- A bench for valve trials has two of these blocks, to one drawing. One feeds three circuits from the pump, each through a cartridge valve. The other gathers three returns, with blank covers whose plugs go 35 mm into the cavities.
- Cartridges: ISO 7368 size 40. Cavity 75 mm diameter to 87 mm deep, then 55 mm to 105 mm. Covers are 125 mm square, with four M20 screws on an 85 mm square and a locating pin. Oil enters at the side and leaves at the nose.
- Hoses: G3/4 at one end, an in-line valve on G3/4 at the other, three G3/8 in front. Pressure sensor: G1/4, behind.
- The block stands on a 4.8 mm steel top, held from below by M12 screws on 350 × 100 mm.
- 210 bar at worst; up to 47 L/min from the circuits. In the return block a cooling loop adds 22 L/min through the G3/4 hose end, which makes 69 L/min in its gallery.
- Ten a year.

At ten a year a solid block with drilled ways beats any casting. I mill it from C45 bright bar, 520 × 145 × 200 mm, and drill the galleries in a jig.

The three cavities stand 175 mm apart, which leaves 50 mm between covers for hands and tools. Beside each 75 mm bore is 35 mm of wall: 21 × 75 / (2 × 35) = 23 MPa. A cover is pushed up with 93 kN, 23 kN a screw, so the M20 threads are 35 mm deep.

One long gallery, 24.5 mm wide, joins the cavities from end to end. It lies 57 mm below the top. That is beside the cartridges, and also below the blank covers' plugs, so the return block stays open throughout. From each cavity's floor a 20 mm way leads down to a G3/8 port in front.

The sensor's port meets the gallery between two stations. Lead-ins of 15° protect the cartridges' seals.

CAD program (CadQuery, mm):

```python
"""Manifold."""

from math import radians, tan
import cadquery as cq

G14, G38, G34 = 13.16, 16.66, 26.44  # ISO 228 pipe threads: diameter
PORT_DEEP = 13
MANIFOLD = (520, 145, 200)
STATION_PITCH = 175
COVER_BOLTS = 85
CAVITY, GALLERY_Z, OUTLET_Z, DOWN_WAY, MANIFOLD_BOLTS = ((75, 87), (55, 105)), 143, 70, 20, (350, 100)
CAVITY_RAMP, COVER_PIN_AT, COVER_PIN_HOLE = (15, 3), (42.5, 23), (6, 10)  # ISO 7368: degrees and depth of each lead-in, and the locating pin
STATIONS = (-STATION_PITCH, 0, STATION_PITCH)


def grid(across, along):
    return [(x * across / 2, y * along / 2) for x in (-1, 1) for y in (-1, 1)]


DOWN_Z = (0, 0, -1)
PITCH = {12: 1.75, 20: 2.5}
TAP_DRILL = {G14: 11.8, G38: 15.5, G34: 24.5, 12: 10.2, 20: 17.5}
POINT = 0.3  # height of a drill's point, in diameters


def turned(corners):
    """A profile of (radius, height) corners, revolved about Z."""
    return cq.Workplane("XZ").polyline(corners).close().revolve(360, (0, 0), (0, 1))


def hole(at, along, d, depth, thread=None, deep=0):
    """What a drilled hole takes away. Also: thread (diameter) with deep."""
    r = d / 2
    side = [(r, -1), (r, depth)]
    if thread:
        side = [(thread / 2, -1), (thread / 2, deep), (r, deep), (r, depth)]
    cut = turned([(0, -1), *side, (0, depth + POINT * d)])
    return cut.val().moved(cq.Plane(origin=at, normal=along).location)


def tapped(at, along, thread, deep, depth=None):
    return hole(at, along, TAP_DRILL[thread], depth or deep + 2.5 * PITCH[thread], thread=thread, deep=deep)


def manifold_holes():
    long, deep, high = MANIFOLD
    holes = [tapped((s * long / 2, 0, GALLERY_Z), (-s, 0, 0), G34, 18, long / 2 - CAVITY[0][0] / 2 + 4) for s in (-1, 1)]
    holes += [tapped((x, y, 0), (0, 0, 1), 12, 19) for x, y in grid(*MANIFOLD_BOLTS)]
    holes += [tapped((STATION_PITCH / 2, deep / 2, GALLERY_Z), (0, -1, 0), G14, PORT_DEEP + 1, deep / 2)]
    for at in STATIONS:
        holes += [hole((at, 0, high), DOWN_Z, DOWN_WAY, high - OUTLET_Z + 5), tapped((at, -deep / 2, OUTLET_Z), (0, 1, 0), G38, PORT_DEEP + 2, deep / 2)]
        holes += [tapped((at + x, y, high), DOWN_Z, 20, 35) for x, y in grid(COVER_BOLTS, COVER_BOLTS)]
        holes.append(hole((at + COVER_PIN_AT[0], COVER_PIN_AT[1], high), DOWN_Z, *COVER_PIN_HOLE))
    return holes


def cavity_steps():
    """Diameter, top and floor of each step, under the cover's face."""
    return [(d, top, floor) for (d, floor), top in zip(CAVITY, (0, CAVITY[0][1]))]


def cavity():
    """A stepped cavity with its lead-ins, the cover's face at z = 0."""
    angle, ramp = CAVITY_RAMP
    corners = [(0, 0)]
    for d, top, floor in cavity_steps():
        corners += [(d / 2 + ramp * tan(radians(angle)), -top), (d / 2, -top - ramp), (d / 2, -floor)]
    return turned([*corners, (0, -CAVITY[-1][1])])


part = cq.Workplane("XY").box(*MANIFOLD, centered=(True, True, False))
for x in STATIONS:  # ISO 7368 cavities, size 40
    part = part.cut(cavity().translate((x, 0, MANIFOLD[2])))
for cut in manifold_holes():
    part = part.cut(cut)

result = part
```
